A hand lever turns a valve ball through this stem. Heights are from the ball's centre.

**Below:** the ball's top is at 6.75 mm. Its slot is 2.5 mm wide with its floor at 5.2 mm, and lies across the pipe when open.
**Housing:** a 6.2 mm hole from 8.2 to 11.6 mm, with a 30° lead-in below it that opens to 6.9 mm. Under that is an 8.3 mm recess with its face at 7.6 mm. A 4.5 x 1 O-ring seals in the hole.
**Above:** the lever's socket spans 11.85 to 15.6 mm. It is 6.24 mm round with flats 4.6 mm apart, parallel to the slot. An M3 screw enters 4.6 mm from the top.

The stem must stay in at 30 bar (91 N outward) with the lever off. It comes in sideways through a 14.9 mm bore. It turns by up to 0.8 Nm in air, water or oil. Make 100,000 yearly.

To stay in without the lever, the stem goes in from below and carries a collar wider than its hole. The collar is 8 mm and bears outside the 6.9 mm lead-in: 91 N on 13 mm² is 7 MPa, so no thrust washer is needed.

It is turned from brass C360. Flats 4.5 mm apart and a 2.4 mm tongue are milled in one set-up, so lever and ball line up.

The shank is 6.14 mm, with 0.06 mm of play. The O-ring groove, 4.6 mm across and 1.3 mm wide, squeezes the ring by a fifth and leaves a bearing land on each side.

The M3 thread is 5.4 mm deep, longer than the screw needs, and the drill goes to 6.2 mm. At the groove this still leaves 0.8 mm of wall round the thread. At 10.2 mm overall, the stem passes the 14.9 mm bore upright.

CAD program (FreeCAD, mm):

```python
"""Stem."""

import FreeCAD as App
import Part
from FreeCAD import Vector

BREAK = 0.3
STEM_D, STEM_TOP, STEM_AF, FLATS_Z = 6.14, 15.6, 4.5, 11.6
STEM_COLLAR_D, STEM_COLLAR_Z, TONGUE_W, TONGUE_Z = 8, (6.8, 7.55), 2.4, 5.4
GROOVE_D, GROOVE_Z, GROOVE_W = 4.6, 9.1, 1.3
SCREW_D = 3
TAP_DRILL = 2.5
TAP_DEPTH = 5.4
DRILL_DEPTH = 6.2


def groove(d, z, width):
    """Returns the ring that cuts an O-ring groove about Z, down to diameter d."""
    ring = Part.makeCylinder(d, width, Vector(0, 0, z))
    return ring.cut(Part.makeCylinder(d / 2, width, Vector(0, 0, z)))


collar = Part.makeCylinder(STEM_COLLAR_D / 2, STEM_COLLAR_Z[1] - TONGUE_Z, Vector(0, 0, TONGUE_Z))
shank = Part.makeCylinder(STEM_D / 2, STEM_TOP - BREAK - STEM_COLLAR_Z[1], Vector(0, 0, STEM_COLLAR_Z[1]))
tip = Part.makeCone(STEM_D / 2, STEM_D / 2 - BREAK, BREAK, Vector(0, 0, STEM_TOP - BREAK))
stem = collar.multiFuse([shank, tip]).removeSplitter()
stem = stem.cut(groove(GROOVE_D, GROOVE_Z, GROOVE_W))

# The tongue for the ball, and the flats for the lever
for width, z in ((TONGUE_W, STEM_COLLAR_Z[0] - STEM_D), (STEM_AF, FLATS_Z)):
    for y in (-width / 2 - STEM_D, width / 2):
        stem = stem.cut(Part.makeBox(2 * STEM_D, STEM_D, STEM_D, Vector(-STEM_D, y, z)))

for d, depth in ((SCREW_D, TAP_DEPTH), (TAP_DRILL, DRILL_DEPTH)):
    stem = stem.cut(Part.makeCylinder(d / 2, depth, Vector(0, 0, STEM_TOP - depth)))

result = stem.removeSplitter()
Part.show(result)
```
